Two neighbouring AA cells, 14.7 mm apart, have to be joined in series at the end wall of a plastic battery bay. Heights here are from the cells' axes, and widths from midway between them. One cell offers its plus button, 5.1 mm across. At the other a coil spring, soldered to this part, presses with up to 4 N toward the wall. A moulded shoulder, 3 mm wide and 1.0 mm proud of the wall, hangs over the plus pole down to 3.2 mm above its axis. It must keep a reversed cell from touching. The plus pole may be on either side. The bay's roof starts at 7.65 mm, is 1.8 mm thick, and has slots of 2.8 x 0.5 mm at ±10.6 mm. The current is 2 A at most, and 150,000 are needed a year.

Steel strip of 0.3 mm, stamped and nickel plated, solders well and leaves the shoulder 0.7 mm proud of the plate, so a reversed cell stays off it. The wall backs the plate against the spring, so it needs no stiffness of its own.

The plate is 25.7 mm wide. Between its legs it ends 3.0 mm above the cells' axes: that covers the button's 2.55 mm radius and passes under the shoulder with 0.2 mm to spare. The outline is symmetrical, so one part serves whichever side the plus pole is on.

The narrowest path is 0.3 x 7.85 mm over 14.7 mm, about 0.8 milliohm, which loses under 2 mV at 2 A. Two legs, 2.5 mm wide, go up through the slots, and their last 1.7 mm is folded flat on the roof. That holds the link without screws or glue. The lower corners are clipped.

The part in build123d (millimetres):

```python
"""Cell link. X runs from midway between the cells, Y up from the plate's lower edge, 4.85 mm below their axes, and Z from the wall into the bay.
BELLY, BAY_ROOF, CELL_Z and CONTACT_Z are heights above the ground; CONTACT_Z is that of the lower edge."""

from build123d import *

THIN = 1.8  # inner walls
GAP = 0.2  # between mouldings
BELLY = 11
CELL_D = 14.3
CELL_PITCH = 14.7
BAY_ROOF = 28
DOOR_T = 2
CELL_Z = BELLY + DOOR_T + GAP + CELL_D / 2
STRIP_T, CONTACT_Z, CONTACT_MARGIN = 0.3, 15.5, 5.5  # battery contacts; the margin is the plate beside a cell's axis
CONTACT_H = BAY_ROOF - CONTACT_Z
CONTACT_LEG = 2.5
CONTACT_FOLD = 1.7
TERMINAL_LEG_X = 3.25
LINK_LEG_X = CELL_PITCH / 2 + TERMINAL_LEG_X
POLE_GUARD = (3, 0.7, 3.2)  # a shoulder over each plus pole holds a reversed cell off its plate: wide, proud of the plate, above the cell's axis


def box(x0, x1, y0, y1, z0, z1):
    return Solid.make_box(abs(x1 - x0), abs(y1 - y0), abs(z1 - z0), Plane((min(x0, x1), min(y0, y1), min(z0, z1))))


LEG_TOP = CONTACT_H + THIN + STRIP_T
LINK_HALF, LINK_LEGS = CELL_PITCH / 2 + CONTACT_MARGIN, [(way * LINK_LEG_X, LEG_TOP + CONTACT_FOLD) for way in (-1, 1)]


def contact_outline(half, legs):
    """A plate with clipped lower corners, and two legs (x, height) that pass through the roof of the bay. Between them it clears the pole guard."""
    notch = CELL_Z + POLE_GUARD[2] - GAP - CONTACT_Z
    leg = lambda x, top, right, left: [(x + CONTACT_LEG / 2, right), (x + CONTACT_LEG / 2, top), (x - CONTACT_LEG / 2, top), (x - CONTACT_LEG / 2, left)]
    return [(-half, 1), (1 - half, 0), (half - 1, 0), (half, 1), (half, CONTACT_H), *leg(*legs[1], CONTACT_H, notch), *leg(*legs[0], notch, CONTACT_H),
            (-half, CONTACT_H)]


def fold_over(x):
    """Folds the end of the leg at x flat on the roof."""
    left, right = x - CONTACT_LEG / 2, x + CONTACT_LEG / 2
    add(box(left - 0.1, right + 0.1, LEG_TOP, LEG_TOP + 5, -1, 1), mode=Mode.SUBTRACT)
    add(box(left, right, LEG_TOP - STRIP_T, LEG_TOP, -CONTACT_FOLD, 0))


folded = True

with BuildPart() as link:
    with BuildSketch():
        Polygon(*contact_outline(LINK_HALF, LINK_LEGS), align=None)
    extrude(amount=STRIP_T)
    if folded:
        fold_over(-LINK_LEG_X)
        fold_over(LINK_LEG_X)

result = link.part
```
